This part stops the knee of a wearable chair at 90° or 75° of fold, as the wearer chooses, under up to 3.1 kN. Seen from the side, with the hinge axis as datum, it turns with an 8 mm steel pin, knurled over its middle 16 mm, that lies 33 mm behind and 47 mm below, in a pocket 32.4 mm wide; two ribs on the arm, 3.9 mm thick and 8.6 mm each side of the middle, bring flat faces to 8 mm from the pin's axis at 90° and to 21.9 mm at 75°, their normals 40° and 25° from the leg's axis. A sprung plunger pushes rearward at the pin's height with 10 to 18 N and must throw the part to either end, where the sleeve beds it in front or offers a rim 39.5 mm below the hinge and 54 to 60 mm behind it; 40,000 a year are needed, for damp use.

Two distances from one pin suggest a block that is used on its side and on its end. Its sides lie 8 mm from the axis and its end 21.9 mm, so both stops work in compression.

A plate stands under each of the arm's ribs. It is 4.9 mm thick, so it covers the rib's full 3.9 mm. On end, each bears on about 3.9 by 14 mm: 3,100 / (2 × 3.9 × 14) = 28 MPa, which suits moulded PA6-GF30.

The block swings 77°, not the 75° between its two working positions. Stood up, it rests 2° past centre with a 4 mm wide tail on the rear rim. The load squares it to the ribs and lifts the tail off, so the slim tail carries none of it.

Between the plates is a cam with two flanks of 12.4 mm radius that meet in a point. The plunger cannot settle there and pushes the block to one end.

The bore is 7.94 mm over the knurl and opens toward both ends, so the pin enters easily and then grips. A 32.2 mm hub centres the block in its pocket.

CAD program (CadQuery, mm):

```python
"""Stop block. A plate under each of the arm's ribs. Laid forward, their sides stop the arm at the deep fold; stood up, their ends stop it at the high one.

The origin is on the stop pin's axis, not on the hinge: X along the pin, Y rearward, Z up the plates to their ends.
The block is drawn upright. Turned 50° forward it is laid; turned 27° back it rests on its tail.
"""

from math import cos, radians, sin
import cadquery as cq

DRAFT = 0.6
PLAY = 0.2
STOP_D = 8
FOLD_DEEP, FOLD_HIGH = 90, 75
STOP_Y, STOP_Z = 33, -47
STOP_SLANT = 40  # of the stop force, from the leg's axis at the deep fold
BLOCK_R, BLOCK_W, BLOCK_PLATE = 8, 32.2, 5
FIN_T, FIN_W, FIN_Y = 4.5, 4, 56.5  # the tail on which the stood block rests, and how far back it reaches
PAST_CENTRE = 2  # the stood block rests so far behind the line of its load, so that the load lifts the tail off the rim
HIGH_SLANT = STOP_SLANT - (FOLD_DEEP - FOLD_HIGH)
HEEL_OFFSET = -(STOP_Y * sin(radians(STOP_SLANT)) + STOP_Z * cos(radians(STOP_SLANT)) + BLOCK_R)
BLOCK_L = -(STOP_Y * sin(radians(HIGH_SLANT)) + STOP_Z * cos(radians(HIGH_SLANT)) + HEEL_OFFSET)
BLOCK_LAID = 90 - STOP_SLANT
BLOCK_STOOD = BLOCK_LAID + HIGH_SLANT
BLOCK_SWING = BLOCK_STOOD + PAST_CENTRE
KNURL_L, KNURL_PRESS = 16, 0.06  # length of the pin's knurl, and the undersize of the bore on it
CAM_R, CAM_OUT, CAM_ASIDE = 12.4, 2.1, 6.5  # each flank's radius, and its centre from the block's axis
CAM_ANGLE = 180 - BLOCK_LAID + BLOCK_SWING / 2
RIM_Z = -39.5
ARM_RIB_X = 8.6


def forward(y):
    """A workplane across the leg that extrudes to the front."""
    return cq.Workplane("XZ", origin=(0, y, 0))


def rearward(y):
    """A workplane across the leg that extrudes to the rear; its x runs along -X."""
    return cq.Workplane(cq.Plane((0, y, 0), (-1, 0, 0), (0, 1, 0)))


def side_view(frame, along, out):
    """Y and Z of the point to which a frame carries (0, along, out)."""
    point = (frame * cq.Location((0, along, out))).toTuple()[0]
    return point[1], point[2]


def turned(*half):
    """A solid of revolution about X, from the corners of its outline at +X; the other end is alike."""
    corners = [*half, *[(-x, r) for x, r in half[::-1]]]
    return cq.Workplane("XY").polyline(corners).close().revolve(360, (0, 0, 0), (1, 0, 0))


def block_fin():
    """The tail in the block's frame; it lies flat on the sleeve's rim when the block stands."""
    stood = cq.Location((0, 0, 0), (1, 0, 0), BLOCK_SWING - BLOCK_LAID) * cq.Location((0, -STOP_Y, -STOP_Z))
    return [side_view(stood, y, z) for y, z in ((STOP_Y + 18, RIM_Z), (FIN_Y, RIM_Z), (FIN_Y, RIM_Z + FIN_T - 1), (STOP_Y + 16, RIM_Z + FIN_T))]


def block_gap():
    """The room between the block's two plates, drafted from the front."""
    half = ARM_RIB_X - BLOCK_PLATE / 2
    return rearward(-2 * BLOCK_R).center(0, 5).rect(2 * (half + 0.25), 110).extrude(5 * BLOCK_R, taper=DRAFT)


block = (
    cq.Workplane("YZ")
    .moveTo(-BLOCK_R, 0)
    .threePointArc((0, -BLOCK_R), (BLOCK_R, 0))
    .lineTo(BLOCK_R, BLOCK_L - 1)
    .tangentArcPoint((BLOCK_R - 1, BLOCK_L), relative=False)
    .lineTo(1 - BLOCK_R, BLOCK_L)
    .tangentArcPoint((-BLOCK_R, BLOCK_L - 1), relative=False)
    .close()
    .extrude(ARM_RIB_X + BLOCK_PLATE / 2, both=True, taper=DRAFT)
)
hub = turned((BLOCK_W / 2, 0), (BLOCK_W / 2, BLOCK_R - 1.6), (BLOCK_W / 2 - 0.8, BLOCK_R - 0.8), (ARM_RIB_X, BLOCK_R - 0.6))
block = block.union(hub)

# Between the plates: hub, detent cam and tail
block = block.cut(block_gap())
cam = (
    cq.Sketch()
    .push([(CAM_OUT, CAM_ASIDE)])
    .circle(CAM_R)
    .reset()
    .push([(CAM_OUT, -CAM_ASIDE)])
    .circle(CAM_R, mode="i")
    .reset()
    .push([(CAM_R, 0)])
    .rect(2 * CAM_R, 2 * CAM_R, mode="i")
    .reset()
    .vertices(">X")
    .fillet(0.6)
    .reset()
)
middle = (
    cq.Workplane("YZ")
    .circle(BLOCK_R)
    .extrude(ARM_RIB_X, both=True)
    .union(
        cq.Workplane("YZ", origin=(-ARM_RIB_X, 0, 0))
        .placeSketch(cam)
        .extrude(2 * ARM_RIB_X)
        .rotate((0, 0, 0), (1, 0, 0), CAM_ANGLE)
    )
    .union(
        cq.Workplane("YZ")
        .polyline([(0, 0), (BLOCK_R - 0.3, 0), (BLOCK_R - 0.3, 4.8), (BLOCK_R - 2, BLOCK_R + 0.2), (-2, BLOCK_R - 0.3)])
        .close()
        .extrude(ARM_RIB_X, both=True)
    )
    .intersect(block_gap())
    # a slot cores out the cam
    .cut(rearward(-2 * BLOCK_R).rect(2.2, 2 * BLOCK_R).extrude(BLOCK_R + 0.4, taper=2))
)
tail = (
    cq.Workplane("YZ", origin=(-FIN_W, 0, 0))
    .polyline([(BLOCK_R - 1, 3), *block_fin(), (BLOCK_R - 2.4, BLOCK_R - 0.8)])
    .close()
    .extrude(2 * FIN_W)
    .edges("|X")
    .sort(lambda e: e.Center().y)[-2:]
    .fillet(1)
    .intersect(forward(3 * BLOCK_R).rect(FIN_W + 0.2, 2 * BLOCK_L).extrude(3 * BLOCK_R, taper=DRAFT))
)
block = block.union(middle).union(tail)

bore_r = (STOP_D - KNURL_PRESS) / 2
block = block.cut(turned((BLOCK_W / 2, 0), (BLOCK_W / 2, (STOP_D + PLAY) / 2), (KNURL_L / 2, bore_r)))
for way in (-1, 1):
    mouth = cq.Solid.makeCone(STOP_D / 2 + 0.8, STOP_D / 2, 0.8, cq.Vector(way * BLOCK_W / 2, 0, 0), cq.Vector(-way, 0, 0))
    block = block.cut(cq.Workplane(obj=mouth))

result = block
```
